Design the sloping member that steadies an end column of a gantry loader; 120 are used a year. Taking the column's axis and the floor as datum, its centreline runs from a foot plate's top, 12 mm up and 750 mm out, to a vertical pad's face, 1,108 mm up and 92 mm out. That is a slope of 59 degrees. The foot plate is 150 mm wide and the pad 156 wide by 256 high. A carriage hitting its end stop can put 17 kN along the member, either way. Pallet trucks pass, so allow for a 5 kN sideways knock at mid-length.

The knock governs, not the thrust. I take 80 x 80 x 4 square tube in S235. Treated as simply supported over 1,279 mm, 5 kN at the middle gives 1.6 kN m and about 58 MPa. A 40 x 40 x 3 tube would see over 300 MPa and yield. The 17 kN thrust adds only 14 MPa on 1,175 mm².

The tube is sawn from stock, with one cut 31 degrees off square for the foot and one 59 degrees off square for the pad. The two cuts are in the same plane, so the tube isn't turned between them. The upper cut makes a face 155 high and 80 wide, which leaves room on the pad all round for the weld.

CAD program (OpenSCAD, mm):

```openscad
// Brace tube, drawn lying down: X runs along its centreline from the foot plate's top to the pad's face, and +Y is its upper side, away from the column.

$fn = 96;

BRACE = 80;
BRACE_WALL = 4;  // wall
BRACE_R = 8;
BRACE_SLOPE = 59;
PAD_T = 12;
PAD_Z = 1108;
BRACE_L = (PAD_Z - PAD_T) / sin(BRACE_SLOPE);

eps = 1;


module rounded_rectangle(w, h, r) {
    offset(r = r) square([w - 2 * r, h - 2 * r], center = true);
}


module tube_section(w, h, wall, r) {
    difference() {
        rounded_rectangle(w, h, r);
        rounded_rectangle(w - 2 * wall, h - 2 * wall, r - wall);
    }
}


// Side view between the two mitred ends, a little taller than the tube.
module mitred_side() {
    y = BRACE / 2 + eps;
    foot = y / tan(BRACE_SLOPE);
    pad = y * tan(BRACE_SLOPE);
    polygon([
        [foot, -y],
        [BRACE_L - pad, -y],
        [BRACE_L + pad, y],
        [-foot, y]
    ]);
}


module brace_tube() {
    half = BRACE / 2;
    intersection() {
        translate([-half, 0, 0])
            rotate([90, 0, 90])
                linear_extrude(height = BRACE_L + BRACE + half)
                    tube_section(BRACE, BRACE, BRACE_WALL, BRACE_R);
        linear_extrude(height = BRACE + 2 * eps, center = true)
            mitred_side();
    }
}


brace_tube();
```
